A toy motorcycle needs a tail that looks like metal, covers its rear wheels and carries the seat and lamp. Measure in mm: x forward from the toy's middle, y left, z up from the floor.

- Frame: ends at x −25, with a flat deck at z 74.2. It offers a 1.7 screw at (−21.3, 0) and a 1.8 peg at (−23.2, −9). The battery's socket later drops in from above through an opening in the deck, x −22.1 to −17.5 and y 2.5 to 8.5, which must stay free.
- The tank's foot stands at z 75.4 above the deck. Its 1.7 screw passes at (−19.8, −8).
- Two loose 1.6 wires end at x −25, y ±16.0, z 66.3, and must not slide out.
- Seat: two 1.7 screws from below at (−33, ±6); its bosses end at z 82.5.
- Lamp: 3 mm LED along x at y 0, z 87.5, facing backward from about x −42.
- Wheel rings have radius 39 about x −61, z 42, and must stay clear.
- Lifting the toy by its seat puts 1.5 N through this part.
- Yearly need: 100,000.

The metal look and thin curved form suit silver-painted ABS, injection moulded as a 1 mm shell open below. Its lower edge follows the wheel rings without touching them.

A tab 13.2 mm wide lies on the frame's deck. It is 1.2 mm thick, which fills the space under the tank's foot, so the tank's screw clamps it too. Lifting by the seat bends it at the frame's screw: 1.5 N × 11.7 mm = 18 N mm, or under 7 MPa beside the screw hole.

Two hollow posts rise from the roof to the seat's bosses. The screw heads sit inside them and are driven from below. Two small end walls stand 0.1 mm behind the frame and shut the wires in. The lamp lies in an open groove on the roof and shines into the hollow tail. Groove, posts and shell all release along z, so the mould needs no slide.

CAD program (CadQuery, mm):

```python
"""Rear fender."""

from math import cos, hypot, radians, sin, sqrt, tan
import cadquery as cq

HINGE_Y, HINGE_Z = 20.5, 69.5
WALL = 1.0
DRAFT = 1.0
GAP = 0.1  # between neighbouring shells
LEAD = 0.3  # lead-in chamfers
SLIP = 0.05  # all round the frame's peg
CLEAR = 1.9
DETENT_R = 5.5
DETENT_ANGLE = 35
PEG = 1.8
BODY_X0 = -25
DECK_Z = 74.2
TAB_Z = 75.4
TAB_HALF = 11
TAB_EDGE = 2.2
TANK_SCREW = (-19.8, -8)
TAIL_SCREW = (-21.3, 0)
TAIL_PEG = (-23.2, -9)
SEAT_SCREWS = [(-33, 6), (-33, -6)]
SEAT_POST_Z = 82.5
REAR_ROWS = [(-60, 82.6, 9.6, 85.9, 8.9), (-53, 81.8, 14.4, 85.4, 13.4), (-46, 79.6, 17, 84.1, 15.7), (-38, 74.9, 18.5, 81.5, 17), (-31, 69.6, 19.1, 78.1, 17.7), (-24, 65.2, 19.1, 73.8, 18)]
FENDER_SHAPE = dict(bulge=0.15, crown=0, corner=0.9)
TAIL_ROWS = [(-60, 83.8, 8.2, 86.6, 7.2), (-53, 83.4, 13, 90.8, 9), (-45, 82.4, 15.4, 94.2, 9.7)]
TAIL_SHAPE = dict(bulge=0.15, crown=0.3, corner=1.2)
TAIL_X0, TAIL_X1 = -58.8, -46.1
TAIL_LAMP_X, TAIL_LAMP_Z = -43.4, 87.5


def turned(profile):
    """A solid of revolution about z from (radius, z) corners."""
    return cq.Workplane("XZ").polyline(profile).close().revolve(360, (0, 0, 0), (0, 1, 0))


def cone(x, y, root, tip, d, draft=DRAFT):
    """A round body of diameter d at its root that narrows toward its tip."""
    return turned([(0, root), (d / 2, root), (d / 2 - abs(tip - root) * tan(radians(draft)), tip), (0, tip)]).translate((x, y, 0))


def block(x0, x1, y0, y1, root, tip, draft=DRAFT):
    """A block of these sides at its root that narrows toward its tip, which lies above."""
    long, wide, high = abs(x1 - x0), abs(y1 - y0), tip - root
    less = high * tan(radians(draft))
    centre = ((x0 + x1) / 2, (y0 + y1) / 2, (root + tip) / 2)
    return cq.Workplane("XZ", origin=centre).wedge(long, high, wide, less, less, long - less, wide - less)


def bore(x, y, mouth, end, d, lead=LEAD):
    """A cored hole with a lead-in at its mouth."""
    way = 1 if end > mouth else -1
    return turned([(0, mouth), (d / 2 + lead, mouth), (d / 2, mouth + way * lead), (d / 2, end), (0, end)]).translate((x, y, 0))


def arch(x, z0, foot, z1, top, bulge, crown, corner):
    """A shell's section across x: curved sides that lean in from the foot, rounded shoulders and a crown."""
    side = hypot(foot - top, z1 - z0)
    my, mz = (foot + top) / 2 + bulge * (z1 - z0) / side, (z0 + z1) / 2 + bulge * (foot - top) / side
    profile = cq.Workplane("XY").moveTo(foot, z0).threePointArc((my, mz), (top, z1))
    if crown:
        profile = profile.threePointArc((0, z1 + crown), (-top, z1))
    else:
        profile = profile.lineTo(-top, z1)
    face = cq.Face.makeFromWires(profile.threePointArc((-my, mz), (-foot, z0)).close().val())
    face = face.fillet2D(corner, [v for v in face.Vertices() if v.Y > z0 + 0.01])
    return face.outerWire().moved(cq.Location(cq.Plane.named("YZ", (x, 0, 0))))


def hull(rows, shape, wall=0.0):
    """A shell's outer body, lofted through its sections; with a wall, the room inside it, open below."""
    wires = []
    for k, (x, z0, foot, z1, top) in enumerate(rows):
        a, b = rows[max(k - 1, 0)], rows[min(k + 1, len(rows) - 1)]
        rise, flare, lean = (b[3] - a[3]) / (b[0] - a[0]), (b[2] - a[2]) / (b[0] - a[0]), (foot - top) / (z1 - z0)
        roof, side = wall * hypot(1, rise), wall * sqrt(1 + flare**2 + lean**2)
        wires.append(arch(x, z0 - wall, foot - side + lean * wall * 0.6, z1 - roof, top - side + lean * roof, shape["bulge"], shape["crown"], max(shape["corner"] - wall, 0.4)))
    return cq.Workplane(obj=cq.Solid.makeLoft(wires))


DETENT_Y, DETENT_Z = HINGE_Y - DETENT_R * cos(radians(DETENT_ANGLE)), HINGE_Z - DETENT_R * sin(radians(DETENT_ANGLE))


def wire_stops(x0, x1):
    """Two end walls of a fender, which shut the detent wires in."""
    return [block(x0, x1, side * (DETENT_Y - 1), side * 22, DETENT_Z - 0.6, 80, -0.6) for side in (1, -1)]


def rear_limit(wall=0.0):
    return block(TAIL_X0 + wall - 0.4, BODY_X0 + 5, -30, 30, 60, 100)


def under(points):
    """All that lies under a smooth side line through (x, z)."""
    (ax, az), (bx, bz) = points[0], points[-1]
    return (
        cq.Workplane("XZ")
        .spline(points)
        .lineTo(bx + 30, bz)
        .lineTo(bx + 30, 40)
        .lineTo(ax - 30, 40)
        .lineTo(ax - 30, az)
        .close()
        .extrude(40, both=True)
    )


def rear_fender_room(lift=GAP):
    return under([(x, z + lift) for x, _, _, z, _ in REAR_ROWS])


def rear_fender_body(wall=0.0):
    tail = hull(TAIL_ROWS, TAIL_SHAPE, wall).intersect(block(-70, TAIL_X1 + 0.1 + 0.4 * bool(wall), -30, 30, 78, 100, 0.6))
    return hull(REAR_ROWS, FENDER_SHAPE, wall).union(tail).intersect(rear_limit(wall))


fender = rear_fender_body()
above = rear_fender_room(-WALL / 2)
for x, y in SEAT_SCREWS:
    fender = fender.union(cone(x, y, 74, SEAT_POST_Z, 6, 2).cut(above))
fender = fender.union(block(TAIL_LAMP_X - 2, TAIL_LAMP_X, -2.7, 2.7, 82, TAIL_LAMP_Z + 0.5).cut(above))  # lamp cradle
fender = fender.cut(rear_fender_body(WALL))

mid_wall = rear_fender_body(WALL / 2)
for stop in wire_stops(BODY_X0 - GAP - WALL, BODY_X0 + 0.5):
    fender = fender.union(stop.intersect(mid_wall))
fender = fender.cut(block(BODY_X0 - GAP, -10, -30, 30, 64, 80, -0.6))
fender = fender.union(block(BODY_X0 - 1.6, TANK_SCREW[0] + 2.4, -TAB_HALF, TAB_EDGE, DECK_Z, TAB_Z, 0))  # tab
for x, y in (TANK_SCREW, TAIL_SCREW):
    fender = fender.cut(cone(x, y, DECK_Z, TAB_Z, CLEAR, 0))
fender = fender.cut(bore(*TAIL_PEG, DECK_Z, TAB_Z, PEG + 2 * SLIP))
for x, y in SEAT_SCREWS:
    fender = fender.cut(cone(x, y, 74, SEAT_POST_Z - WALL, 3.8, 1))
    fender = fender.cut(cone(x, y, 80, SEAT_POST_Z, CLEAR, 0))

lamp_seat = (
    cq.Workplane("YZ", origin=(TAIL_LAMP_X - 2.2, 0, 0))
    .moveTo(-1.55, TAIL_LAMP_Z + 1)
    .lineTo(-1.52, TAIL_LAMP_Z)
    .threePointArc((0, TAIL_LAMP_Z - 1.52), (1.52, TAIL_LAMP_Z))
    .lineTo(1.55, TAIL_LAMP_Z + 1)
    .close()
    .extrude(2.4)
)
fender = fender.cut(lamp_seat)

result = fender
```
